Please design the flat base of the bumper on our driverless pallet truck. It carries the rubber contact edge round the drive end. Datum: fork heel, centre line, floor; x runs toward the drive end.

- Contact edge: outer line at x 533 and y ±485, corners R150. Its foot grips a rim 6 mm thick (z 44 to 50), which must lie 15 mm inside that line.
- Frame's front wall: x 228 to 238, out to y ±436. Bolted lugs stand on your part against its rear face, at y ±412.
- Castors: axes at x 328, y ±271; wheels sweep a 79 mm radius.
- Drive wheel: axis at x 378, y 0; sweeps 102 mm at this height.
- A wheel guard stands on top. Its outer faces are x = 510 and x + |y| = 616.
- Side skirts stand on top too, outer face y ±372.

A knock puts 500 N on the edge anywhere. Indoor use, 300 a year.

The contact edge sets the outer line and thickness, so the work is in the opening. I cut the part flat from 6 mm S235. It needs no bends, and the skirts and guard weld straight on.

One large opening clears all three wheels. Its sides lie at y ±360, 10 mm beyond the castors' sweep. The slanted edges behind the castors pass about 6 mm clear of it. The rear edge is at x 500, 20 mm behind the drive wheel's sweep, and still leaves metal under the guard.

That leaves a rear rim 18 mm wide, the weakest place. Over the 204 mm between the slanted edges, 500 N gives 25.5 N m if the ends are taken as free. Divided by 6 × 18² / 6 = 324 mm³, that is 79 MPa, well under yield even before the guard stiffens it.

Beside the front wall, two ears run forward to x 228 with 1 mm of play, so the rubber edge starts level with the wall's front face.

The part in OpenSCAD (millimetres):

```openscad
// Apron. x and y are the brief's; z = 0 is the plate's underside, 44 mm above the floor.

$fn = 360;

PLATE = 10;
WALL = 6;
FRAME_X = 228;
FRAME_IN = FRAME_X + PLATE;
EAR_HALF = 436;
BUMPER_HALF = 485;
BUMPER_BACK = 533;
BUMPER_R = 150;
EDGE_W = 20;
EDGE_GRIP = 5;
eps = 0.01;
APRON_HOLLOW = [[FRAME_IN - eps, 360], [383, 360], [426, 255], [426, 176], [500, 102]];

// Points on the left side, then their mirror images in reverse.
function both(half) = concat(
    half,
    [for (i = [len(half) - 1 : -1 : 0]) [half[i][0], -half[i][1]]]
);

// A rectangle between these limits.
module span(u0, u1, v0, v1) {
    translate([u0, v0])
        square([u1 - u0, v1 - v0]);
}

module bumper_plan(inset) {
    half = BUMPER_HALF - inset;
    hull() {
        span(FRAME_X, BUMPER_BACK - BUMPER_R, -half, half);
        for (side = [-1, 1])
            translate([BUMPER_BACK - BUMPER_R, side * (BUMPER_HALF - BUMPER_R)])
                circle(r = BUMPER_R - inset);
    }
}

module apron() {
    linear_extrude(height = WALL)
        difference() {
            bumper_plan(EDGE_W - EDGE_GRIP);
            span(FRAME_X - eps, FRAME_IN, -EAR_HALF - 1, EAR_HALF + 1);
            polygon(both(APRON_HOLLOW));  // room for the wheels to swivel
        }
}

apron();
```
